The chest shell is the front of a toy robot's torso, and the circuit board behind it must be visible. Positions are (sideways from the middle, height above the floor); depths run forward from the seam with the back shell.

- Back shell: three 2 x 8 mm tapping screws from behind, at (±16.5, 207) and (0, 144).
- Neck: a 12 mm journal through a shelf whose top is at height 211; its 16 mm flange lies 1.5 mm below that. A friction ring of 1.5 mm cord lies on the shelf.
- Shoulders: 9 mm journals at (±32, 199), outer ends raised 18°. A forced arm puts up to 165 N on each, up or down, shared with the back shell.
- Sensor tubes: 5.8 mm, ending 24.5 deep, at (0 and ±10.6, 187.5).
- Buttons: 6 mm square at (0, 197.5); six-sided, 7.8 x 6.8, at (0, 168).
- Micro-B socket: left flank, centred on the seam at height 155.8; opening 8 x 3.
- Charging board, under the socket: 1 mm thick, underside at height 153.5. Its front ear, 19.1 to 22.3 mm left of the middle and reaching 11 deep, must be held against the plug's push.
- Pelvis: 33.2 mm wide, 16.3 deep, top at height 152.7. The shell closes round it, and the lowest screw's post passes into it.
- Linkage housing, behind the circuit board: 35 mm wide at its foot, which is at height 152.9.

It must survive 850 mm drops. We need 60,000 a year.

The board has to show, which calls for a clear plastic, and the drops rule out acrylic. Clear ABS is tough and takes self-tapping screws, so the shell is injection moulded in it with a 1.5 mm wall.

Everything draws forward from the seam. Neck, shoulders and socket get half openings there, and the mould needs no slides. Each shoulder's half bore takes 82.5 N on 4.5 x 1.5 mm, about 12 MPa.

Three posts are cored for the screws. Their 3.4 mm spigots, 0.8 mm long, enter the back shell and line up the seam. Webs tie the two upper posts to the neck's shelf, which is 1.4 mm thick to fit above the flange.

The button openings are about 0.2 mm larger all round at their inner end, and the sensor holes clear their tubes by about 0.1 mm. Raised rings of 9.6 mm surround the two outer ports. Panels and lines are sunk 0.4 mm into the face.

CAD program (CadQuery, mm):

```python
"""Chest shell, lying on its seam: x runs to the robot's left, y up from the floor and z forward. Branches for front = False shape the back shell."""

import math
import cadquery as cq

WALL = 1.5
DRAFT = 1.0
BOSS_DRAFT = 0.6
SHUT_OFF = 4  # lean of a deep notch's sides, along which the halves of the mould shut on each other
PLAY = 0.3  # beside the charging board and the housing
LEAD_IN = 0.4  # chamfer at the mouth of a seat
NECK_TURN = 30
SHOULDER, SHOULDER_TILT = (32, 199), 18  # where the swing axis leaves the torso
FACETED = (0.2, 0.74, 0.1, 0.18, 0.06)
RELIEF, SEAM = 0.4, 0.7  # depth of grooves and panels, and width of a false seam
PELVIS_ROWS = [(-8, 122.5, -6, 127, 2), (8, 122.5, 6, 127, 2), (16.3, 129, 14.8, 131, 2), (16.3, 152.7, 14.8, 151.7, 1),
               (-16.3, 152.7, -14.8, 151.7, 1), (-16.3, 129, -14.8, 131, 2)]
PELVIS_DEPTH = 16.6


def both_sides(rows):
    """An outline that is symmetric about u = 0, from its rows or corners on the right."""
    return rows + [tuple(-x if k in (0, 2) else x for k, x in enumerate(r)) for r in reversed(rows) if r[0]]


CHEST_ROWS = both_sides([(23.5, 158.5, 11, 175, 5), (32, 172, 19, 179.5, 7), (35.2, 187.9, 23, 188, 2.5), (27.5, 211.6, 19.5, 204, 2), (17, 214.4, 11, 205, 3)])
CHEST_DEPTH = {True: ((180, 24.5), (204, 23.4)), False: ((178, 21.8), (203, 24.6))}  # front, back
CHEST_STYLE = (0.06, 0.55, 0.3, 0.35, 0.12)
WAIST_ROWS = both_sides([(24.6, 149.3, 16.5, 150.8, 1), (24.6, 159, 15.5, 159, 3), (27.5, 184, 17, 180, 2)])
WAIST_DEPTH = {True: ((150, 19.2), (175, 22.4)), False: ((150, 18.8), (175, 19.6))}
WAIST_STYLE = (0.1, 0.72, 0.15, 0.2, 0.06)
COLLAR_ROWS = both_sides([(22.5, 198, 13, 200.5, 1), (21.5, 215.2, 12, 214, 2)])
COLLAR_DEPTH = ((202, 23.6), (214, 21.7))
TONGUE_OUTLINE = {True: both_sides([(6, 133), (12.3, 138), (12.3, 153)]), False: both_sides([(6.5, 136.5), (12.3, 144), (12.3, 153)])}
TONGUE_DEPTH = 18.2
TORSO_PANELS = {True: [both_sides(half) for half in ([(4, 152.6), (6.5, 159), (11.5, 160), (12.8, 164.7)], [(13.2, 165.8), (14.6, 168), (13.6, 169.8)], [(12.8, 170.9), (8.3, 177.4)],
                                                     [(4.5, 180), (6.5, 182.8)], [(3.8, 203.6), (5.6, 208.4)])],
                False: [both_sides(half) for half in ([(4.8, 159), (8, 166), (6, 170.4)], [(6.2, 171.6), (5.2, 175.4)], [(8.5, 179), (14, 189), (12.8, 191)], [(12, 192.2), (9, 197)])]}
TORSO_LINES = {True: [((7.5, 180.4), (17, 181)), ((18.5, 183), (21, 196)), ((5.5, 193.5), (10, 201.5)), ((9, 157), (13.5, 152.6))],
               False: [((9.5, 171), (16, 172)), ((2, 155.5), (12, 154)), ((18.5, 181), (21, 196))]}
BELT_SEAM = [(14.5, 152.4), (26, 152.4)]
FLANK_SEAMS = {True: [BELT_SEAM, [(10.5, 178.2), (36, 178.2)]],
               False: [BELT_SEAM, [(9, 166.6), (18, 166), (22.6, 164.7), (28.6, 168.4), (33, 169.4)], [(17.4, 164.4), (16, 160.6), (20.2, 158.4), (22.8, 158.4)], [(18.2, 169.8), (27, 170.2)], [(13.8, 192.2), (18, 193)]]}
BACK_VENTS = [((4.5, 182.8), (7.5, 188.8)), ((6.7, 181.8), (9.7, 187.8)), ((2.3, 183.8), (5.3, 189.8))]
TONGUE_PANEL = {True: both_sides([(7, 143.5), (9.5, 146), (7, 148.6)]), False: both_sides([(5, 139.3), (9.2, 145.5), (7.5, 148.8)])}
TORSO_SCREWS, EAR_SCREWS = [(16.5, 207), (-16.5, 207), (0, 144)], [(21.4, 165), (-21.4, 165)]
PORT_Z = 187.5
PORT_PITCH = 10.6
PORT = 5.8
PORT_RING = 9.6
BUTTON_Z = {"mode": 197.5, "power": 168}
BUTTON_OUTLINE = {"mode": both_sides([(3, -3), (3, 3)]), "power": both_sides([(2, -3.4), (3.9, 0), (2, 3.4)])}
BAR_PEG = 2.6
BAR_PEG_TIP = 20.4
BAR_PEGS = [(9, 201), (-9, 201)]
SOCKET_SIZE = (7.5, 2.5, 5)
SOCKET_FLARE = 0.25
USB_Z, USB_THICK, USB_BODY, USB_EARS = 153.5, 1, (17.6, 23, 7.2), (19.1, 22.3, 11)  # its board: from x, to x, half width
NECK = 12
NECK_FLANGE = 16
NECK_LUG = (2.1, 10.5)
NECK_FLOOR = 211
NECK_RECESS = [(20, -1), (18.8, 14.6), (11.4, 20)]  # seen from above
SCREW_LENGTH = 8
PILOT = 1.6
SCREW_HOLE = 2.3
POST = 4.4
SPIGOT = 3.4
WELL = 6.7
WELL_BORE = 4.3
WELL_FLOOR = 2.6
EAR_POST, EAR_SPIGOT = 5.2, 4
HOUSING_X = 17.5
HOUSING_Z = (152.9, 203.2)
CRANK_JOURNAL = 9


def turn(point, angle, about=(0, 0)):
    c, s = math.cos(math.radians(angle)), math.sin(math.radians(angle))
    return about[0] + point[0] * c - point[1] * s, about[1] + point[0] * s + point[1] * c


def shifted(point, by):
    return point[0] + by[0], point[1] + by[1]


def depth_at(depth, v):
    if not isinstance(depth, tuple):
        return depth
    (v0, h0), (v1, h1) = depth
    return h0 + (h1 - h0) * (v - v0) / (v1 - v0)


def inward(points):
    """At each corner of an outline, the move that takes both of its edges inward by 1."""
    way = math.copysign(1, sum(a[0] * b[1] - a[1] * b[0] for a, b in zip(points, points[1:] + points[:1])))
    normals = [cq.Vector(a[1] - b[1], b[0] - a[0], 0).normalized() * way for a, b in zip(points, points[1:] + points[:1])]
    return [(m + n) * (1 / (1 + m.dot(n))) for m, n in zip(normals[-1:] + normals, normals)]


def spans(shares, count):
    """Straight runs and blends along a chain of corners, each as its control points (corner, share of the way to the next)."""
    runs = []
    for k, (start, end) in enumerate(shares):
        if start + end < 0.999:
            runs.append([(k, start), (k, 1 - end)])
        if k + 1 < count or len(shares) == count:
            runs.append([(k, 1 - end), (k, 1), ((k + 1) % count, shares[(k + 1) % len(shares)][0])])
    return runs


def skin(rows, depth, style=FACETED, wall=0.0, base=0.0):
    """A half body lofted from its seam to its side face, with every edge blended. With wall: the room inside it."""
    lean, knee, below, above, crown = style
    rim, face = [r[:2] for r in rows], [r[2:4] for r in rows]
    belt = [(a[0] + lean * (b[0] - a[0]), a[1] + lean * (b[1] - a[1])) for a, b in zip(rim, face)]
    rings = [[], [], []]
    for a, b, c, ma, mb, mc in zip(rim, belt, face, inward(rim), inward(belt), inward(face)):
        low, top = depth_at(base, a[1]), depth_at(depth, c[1])
        run = (cq.Vector(c) - cq.Vector(a)).dot(ma.normalized()) / ma.Length
        first, second = math.atan2(run * lean, knee * (top - low)), math.atan2(run * (1 - lean), (1 - knee) * (top - low))
        mitre = wall / math.cos((second - first) / 2)
        a = cq.Vector(a) + ma * (wall / math.cos(first))
        b = cq.Vector(b) + mb * (mitre * math.cos((first + second) / 2))
        c = cq.Vector(c) + mc * (wall * math.tan(math.pi / 4 - second / 2))
        rings[0].append(a + cq.Vector(0, 0, depth_at(base, a.y)))
        rings[1].append(b + cq.Vector(0, 0, low + knee * (top - low) - mitre * math.sin((first + second) / 2)))
        rings[2].append(c + cq.Vector(0, 0, depth_at(depth, c.y) - wall))
    middle = sum(rings[2], cq.Vector(0, 0, 0)) * (1 / len(rows))
    rings.append([p + (middle - p) * crown for p in rings[2]])
    shares = []
    for a, b in zip(rows, rows[1:] + rows[:1]):
        length = max(math.dist(a[:2], b[:2]), a[4] + b[4])
        length = a[4] + b[4] if a[4] + b[4] > 0.85 * length else length
        shares.append((a[4] / length, b[4] / length))

    def point(ring, corner):
        (i, s), (k, t) = ring, corner
        a, b = (r[k] + (r[(k + 1) % len(r)] - r[k]) * t for r in rings[i:i + 2])
        return a + (b - a) * s

    around, upward = spans(shares, len(rows)), spans([(0, below), (above, above), (1, 0)], 3)[:-1]

    def section(rise, t):
        """The edges around the body at a share t of the way up a rise."""
        n = len(rise) - 1
        weights = [math.comb(n, k) * t ** k * (1 - t) ** (n - k) for k in range(n + 1)]
        return [cq.Edge.makeBezier([sum((point(r, c) * w for r, w in zip(rise, weights)), cq.Vector(0, 0, 0)) for c in run]) for run in around]

    faces = []
    for rise in upward:
        if len(rise) == 2:
            faces += [cq.Face.makeRuledSurface(a, b) for a, b in zip(section(rise, 0), section(rise, 1))]
        else:
            blend = cq.Solid.makeLoft([cq.Wire.assembleEdges(section(rise, k / 12)) for k in range(13)])
            faces += [f for f in blend.Faces() if f.geomType() != "PLANE"]
    for ring in ((0, 0), (2, 1)):
        faces.append(cq.Face.makeFromWires(cq.Wire.assembleEdges(section([ring], 0))))
    return cq.Solid.makeSolid(cq.Shell.makeShell(faces)).fix()


def peg(at, d, h0, h1, draft=DRAFT):
    """A round form, d across at h0, that narrows toward h1 by its draft (or widens, if that is negative)."""
    plane, length = cq.Plane((*at, h0), (0.6, 0.8, 0), (0, 0, math.copysign(1, h1 - h0))), abs(h1 - h0)
    return cq.Solid.makeCone(d / 2, d / 2 - length * math.tan(math.radians(draft)), length).moved(cq.Location(plane))


def inset(points, by):
    return [(p[0] + m.x * by, p[1] + m.y * by) for p, m in zip(points, inward(points))]


def prism(points, h0, h1, draft=DRAFT, radius=0.0):
    """An outline at h0 with rounded corners, drawn to h1 with its draft."""
    wires = []
    for h, by in ((h0, 0), (h1, abs(h1 - h0) * math.tan(math.radians(draft)))):
        wire = cq.Wire.makePolygon([cq.Vector(*p, h) for p in inset(points, by)], close=True)
        wires.append(wire.fillet2D(radius - by, wire.Vertices()) if radius else wire)
    return cq.Solid.makeLoft(wires, True)


def box(u0, u1, v0, v1):
    return [(u0, v0), (u1, v0), (u1, v1), (u0, v1)]


def strip(a, b, width):
    angle = math.degrees(math.atan2(b[1] - a[1], b[0] - a[0]))
    return [turn(p, angle, a) for p in box(0, math.dist(a, b), -width / 2, width / 2)]


def band(points, width):
    """The outline of a stripe along a chain of points."""
    ways = [cq.Vector(a[1] - b[1], b[0] - a[0], 0).normalized() for a, b in zip(points, points[1:])]
    moves = [(m + n) * (width / 2 / (1 + m.dot(n))) for m, n in zip(ways[:1] + ways, ways + ways[-1:])]
    return [(u + s * m.x, v + s * m.y) for s in (1, -1) for (u, v), m in list(zip(points, moves))[::s]]


def turned(profile, at=(0, 0)):
    """A profile (radius, h) revolved about the pull."""
    plane = cq.Plane((*at, 0), (0.6, 0.8, 0), (0.8, -0.6, 0))
    return cq.Workplane(plane).polyline(profile).close().revolve(360, (0, 0, 0), (0, 1, 0)).val()


def ramp(half, edge, way):
    """Eases a wall's edge at the seam, where a friction ring slides onto it. way: the side of the wall that the ring lies on."""
    return prism(box(-half, half, edge - LEAD_IN * way, edge + 1.4 * way), 0, 2, 15)


def lying(profile, at, angle):
    """The upper half of a profile (along, radius) revolved about an axis in the seam, through at and at that angle to u."""
    plane = cq.Plane((*at, 0), (*turn((1, 0), angle), 0), (0, 0, 1))
    outline = [(profile[0][0], 0), *profile, (profile[-1][0], 0)]
    return cq.Workplane(plane).polyline(outline).close().revolve(180, (0, 0, 0), (1, 0, 0)).val()


def half_bore(d, start, end, at, angle):
    return lying([(start, d / 2), (end, d / 2)], at, angle)


def raised(depth, by):
    return tuple((v, h + by) for v, h in depth)


def grooves(lines, depth, width=1.3):
    """Grooves with sloping sides in a side face."""
    slope = depth_at(depth, 1) - depth_at(depth, 0)
    face = cq.Location(cq.Plane((0, 0, depth_at(depth, 0)), (1, 0, 0), (0, -slope, 1)))
    stretch = math.hypot(1, slope)
    return [prism(strip((a[0], a[1] * stretch), (b[0], b[1] * stretch), width - 0.3), -RELIEF, 0.6, -20, 0.4).moved(face) for a, b in lines]


def seams(lines):
    """Blades along the pull. What is left of them outside a sunk skin cuts false seams across a curved wall."""
    return cq.Compound.makeCompound([prism(band(line, SEAM), -0.1, 27, -BOSS_DRAFT) for line in lines])


def bosses(places, screwed, start=0.0):
    return [peg(at, WELL if screwed else POST, start, 30, -BOSS_DRAFT) for at in places]


def spigots(places, d=SPIGOT, root=0.0, long=0.8):
    return [turned([(0, root + 0.5), (d / 2, root + 0.5), (d / 2 - 0.02, root - long + 0.3), (d / 2 - 0.2, root - long), (0, root - long)], at) for at in places]


def pilot(at, mouth, end, d=PILOT):
    """A cored hole for a screw that cuts its own thread."""
    way = math.copysign(1, end - mouth)
    return peg(at, d + 0.06, mouth - 0.2 * way, end, BOSS_DRAFT)


def screw_ways(places, screwed, deep=6.0, d=PILOT):
    if screwed:
        seat, hole, head = SPIGOT / 2 + 0.03, SCREW_HOLE / 2, WELL_BORE / 2
        return [turned([(0, -0.05), (seat + 0.35, -0.05), (seat, 0.3), (seat, 0.9), (hole, 0.9), (hole + 0.02, WELL_FLOOR), (head, WELL_FLOOR), (head + 0.3, 30), (0, 30)], at) for at in places]
    return [pilot(at, -1.2, deep, d) for at in places]


def bezel_diameter(h):
    return PORT + 2 * (CHEST_DEPTH[True][0][1] - h) * math.tan(math.radians(DRAFT))


def group(shapes):
    """Shapes that are joined or cut away together."""
    return cq.Workplane().newObject(list(shapes))


PORTS = [(k * PORT_PITCH, PORT_Z) for k in (-1, 0, 1)]
SOCKET_Z = USB_Z + USB_THICK + SOCKET_SIZE[1] / 2
front = True

chest, waist = CHEST_DEPTH[front], WAIST_DEPTH[front]

def body(wall):
    return [skin(CHEST_ROWS, chest, CHEST_STYLE, wall), skin(WAIST_ROWS, waist, WAIST_STYLE, wall)] + ([] if front else [skin(COLLAR_ROWS, COLLAR_DEPTH, WAIST_STYLE, wall)])

def face_of(v):
    return chest if v > 177 else waist

def sunk(points, depth, deep=RELIEF):
    slope = depth_at(depth, 1) - depth_at(depth, 0)
    face = cq.Location(cq.Plane((0, 0, depth_at(depth, 0)), (1, 0, 0), (0, -slope, 1)))
    return prism([(u, v * math.hypot(1, slope)) for u, v in points], -deep, 0.4, -25).moved(face)

outside, room = body(0), body(WALL)
tip = turn(NECK_LUG, -NECK_TURN)[0] + 0.03
if front:
    recess = prism(box(-NECK_RECESS[0][0], NECK_RECESS[0][0], NECK_FLOOR, 225), 0, 30, -BOSS_DRAFT)
else:
    recess = cq.Workplane("XZ").polyline(both_sides(NECK_RECESS)).close().extrude(-10).val().moved(cq.Location(cq.Vector(0, NECK_FLOOR, 0), cq.Vector(1, 0, 0), -BOSS_DRAFT))
inner = [prism(box(-40, 40, NECK_FLOOR - WALL + 0.1, 225), 0, 30, -BOSS_DRAFT), *bosses(TORSO_SCREWS, not front)]
# a pocket for each ear of the charging board, closed behind it against the plug's push
mouth, slot = USB_BODY[2] + PLAY, (USB_Z - 0.08, USB_Z + USB_THICK + 0.08)
pocket = box(USB_EARS[0] - 0.1, USB_EARS[1] + 0.15, *slot)
inner.append(prism(box(HOUSING_X + PLAY, 27, slot[0] - 1.1, slot[1] + 1.1), mouth, 30, -BOSS_DRAFT))
if front:  # webs tie the upper posts to the neck's shelf
    inner += [prism(box(u - 1.7, u + 1.7, v, NECK_FLOOR - 1), 0, 30, -BOSS_DRAFT) for u, v in TORSO_SCREWS[:2]]
else:  # stops for the neck's lug
    inner += [prism([(s * u, v) for u, v in box(tip, tip + 1.8, NECK_FLOOR - 3.3, NECK_FLOOR)], 6.5, 30, -BOSS_DRAFT) for s in (1, -1)]
    inner += bosses(BAR_PEGS, False, BAR_PEG_TIP)
    for u, v in EAR_SCREWS:  # posts that the housing is screwed to, each with a web to the flank
        inner += [peg((u, v), EAR_POST, WALL, 30, -BOSS_DRAFT), prism(strip((u, v), (1.5 * u, v), 1.1), WALL + 0.5, 30, -BOSS_DRAFT)]
side, rear = PELVIS_DEPTH + 0.2, PELVIS_ROWS[3][0] + 0.15
pelvis = (
    cq.Workplane("XZ", origin=(0, 125, 0))
    .polyline(both_sides([(side + (rear - 1.1) * math.tan(math.radians(SHUT_OFF)), 0), (side, rear - 1.1), (side - 4.2, rear)]))
    .close()
    .extrude(125 - HOUSING_Z[0])
    .val()
)

shell = group([*outside, prism(TONGUE_OUTLINE[front], rear - 0.5, TONGUE_DEPTH)]).combine()
if front:
    shell = shell.union(group(turned([(0, 20), (PORT_RING / 2, 20), (PORT_RING / 2, chest[0][1] - 0.1), (PORT_RING / 2 - 0.6, chest[0][1] + 0.4), (0, chest[0][1] + 0.4)], at) for at in PORTS[::2]))
shell = shell.cut(group([recess, pelvis]))
shell = shell.cut(group(room).combine().cut(group(inner)))
shell = shell.union(group([peg(TORSO_SCREWS[2], POST if front else WELL, 0, rear + 0.5, -BOSS_DRAFT)]))
lines = [[(s * u, v) for u, v in line] for line in TORSO_LINES[front] for s in (1, -1)]
panels = cq.Compound.makeCompound([prism(points, 15, 27, -DRAFT) for points in TORSO_PANELS[front]])
shell = shell.cut(group([panels.cut(*body(RELIEF))]))
shell = shell.cut(group([seams([[(s * u, v) for u, v in line] for line in FLANK_SEAMS[front] for s in (1, -1)]).cut(*body(RELIEF))]))
shell = shell.cut(group([sunk(TONGUE_PANEL[front], TONGUE_DEPTH), *(grooves([line], face_of(line[0][1]))[0] for line in lines)]))
if front:
    shell = shell.union(group(spigots(TORSO_SCREWS)))
    holes = [*screw_ways(TORSO_SCREWS, False, 11), *(peg(at, bezel_diameter(20) + 0.2, 20, 27) for at in PORTS),
             *(prism([shifted(p, (0, BUTTON_Z[name])) for p in inset(outline, -0.25)], 18.8, 27) for name, outline in BUTTON_OUTLINE.items())]
else:
    shell = shell.cut(group(sunk(strip((s * a[0], a[1]), (s * b[0], b[1]), 0.8), raised(chest, -RELIEF), 0.3) for a, b in BACK_VENTS for s in (1, -1)))
    shell = shell.union(group(spigots(EAR_SCREWS, EAR_SPIGOT, WALL, WALL - 0.2)))
    holes = [*screw_ways(TORSO_SCREWS, True), *(pilot(at, 0, SCREW_LENGTH) for at in EAR_SCREWS), *(peg(at, BAR_PEG + 0.1, BAR_PEG_TIP - 0.5, 27, -BOSS_DRAFT) for at in BAR_PEGS)]
wide, high = (size / 2 + SOCKET_FLARE + 0.1 for size in SOCKET_SIZE[:2])
shell = shell.cut(group([prism(box(USB_EARS[1] - 1, USB_BODY[1] + 0.16, slot[0] - 0.3, slot[1] + 0.3), 0, mouth - 0.1, BOSS_DRAFT), prism(pocket, mouth - 0.2, USB_EARS[2] + 0.15, BOSS_DRAFT),
                         prism(inset(pocket, -0.25), mouth - 0.05, mouth + 0.35, 40)]))
shell = shell.cut(group([*holes, half_bore(NECK + 0.2, -3, 2, (0, NECK_FLOOR), 90), ramp(NECK_FLANGE / 2 + 0.5, NECK_FLOOR, 1), prism(box(21, 27, SOCKET_Z - high, SOCKET_Z + high), 0, wide),
                         *(half_bore(CRANK_JOURNAL + 0.2, -3, 1, (s * SHOULDER[0], SHOULDER[1]), 90 - s * (90 - SHOULDER_TILT)) for s in (1, -1))]))

result = shell
```
